A drum lampshade hangs from a small steel washer at its centre, and three of these arms link the washer to the shade's upper hoop. Radii are from the shade's axis.

The washer is 32 mm across and 3 mm thick; the arm lies on its top face. The hoop is 4 mm steel wire with its centreline at radius 242.8, and it rests on the arms. The shade's wall begins at radius 244.9 and mustn't be touched. A finial stands on the washer: 14 mm across for its first 7 mm of height, then wider.

The shade weighs about 7 N, shared by the three arms, and the rim shouldn't droop by more than 2 mm. They are seen against the light, so keep them slim. 30,000 a year.

Each arm is a cantilever: 2.3 N at the hoop, 227 mm out from the washer's edge. In 4 mm steel wire the end would sink 3.5 mm. In 5 mm wire it sinks 1.4 mm, with about 43 MPa at the washer, so I take 5 mm. It also passes under the finial's wider part with 2 mm to spare.

The piece is straight S355 wire cut to 235.8 mm, with no bends or flats. It starts at radius 8, which leaves 1 mm to the finial's stem and 8 mm lying on the washer. It ends at 243.8, 1 mm past the hoop's centreline, so the crossing is fully backed and the end stays clear of the wall.

Round wire crossing round wire, or lying on a flat washer, touches at a spot or along a narrow line, which suits resistance welding. White paint follows.

The part in CadQuery (millimetres):

```python
"""Spoke, drawn along z: z = 0 is its inner end, at radius 8 from the shade's axis."""

import cadquery as cq

SHADE_D = 492
CLOTH_T = 0.3
WALL_T = 0.5
HOOP_WIRE = 4
TAPE_T = 0.1
SPOKE_D, SPOKE_START = 5, 8
COVER_R = SHADE_D / 2 - 2 * CLOTH_T
WALL_R = COVER_R - WALL_T
HOOP_R = WALL_R - TAPE_T - HOOP_WIRE / 2
SPOKE_L = HOOP_R + HOOP_WIRE / 4 - SPOKE_START

result = cq.Workplane("XY").circle(SPOKE_D / 2).extrude(SPOKE_L)
```
